- Passes the force of an adjusting screw to the top of a compression spring.
- Datum: the top of the spring, on its axis.
- Spring: 8 mm outside, 1 mm wire, closed end; up to about 58 N.
- Adjuster: an M4 screw with a plain chamfered end, coming from above. It turns while the spring stands still, and its axis leans up to 9° from the spring's.
- Above the spring, the part draws back into a bore 9 mm across.
- Inside the spring, a fixed M3 screw end comes to within 3.5 mm of the datum at full travel.
- The part is dropped in loose by hand, and must not slip off either neighbour.
- Indoor use; 20,000 pieces a year.

With nothing fastened, the shape alone must hold the seat in place, so it is a small thimble. An 8 mm flange, 1.5 mm thick, covers the spring's end wire. A 5.5 mm spigot enters the 6 mm space inside the coils.

The adjuster's tip stands in a cup 4.2 mm wide and 3.5 mm deep. The cup's floor lies 2 mm below the spring's top. The spring thus pushes up above the point where the screw pushes down, which keeps the seat from tipping over. It doesn't sit square on the spring when the screw leans fully: 0.2 mm of play over some 2.7 mm of straight cup wall allows about 4°, so at 9° the seat stays tilted by 5° or more, and the spring's end gives with it. Even at 9° the spigot spans only 5.9 mm, within the 6 mm inside the coils. The spigot is 3 mm long, which keeps it 0.5 mm off the screw end below and leaves 1 mm of floor.

At 20,000 a year, cold heading in two blows wastes no metal. It suits C10C steel and a form without undercuts, with 0.3 mm radii on the edges. Zinc plating keeps off rust.

CAD program (FreeCAD, mm):

```python
"""Spring seat."""

import FreeCAD as App
import Part
from FreeCAD import Vector

EDGE = 0.3
SPRING_D = 8
SEAT_D, SEAT_H, SPIGOT_D, SPIGOT_L, CUP_D, CUP_DEPTH = SPRING_D, 1.5, 5.5, 3, 4.2, 3.5

seat = Part.makeCylinder(SEAT_D / 2, SEAT_H)
spigot = Part.makeCylinder(SPIGOT_D / 2, SPIGOT_L, Vector(0, 0, -SPIGOT_L))
cup = Part.makeCylinder(CUP_D / 2, CUP_DEPTH, Vector(0, 0, SEAT_H - CUP_DEPTH))

seat = seat.fuse(spigot).cut(cup).removeSplitter().Solids[0]
seat = seat.makeFillet(EDGE, [e for e in seat.Edges if isinstance(e.Curve, Part.Circle)])

result = seat
Part.show(result)
```
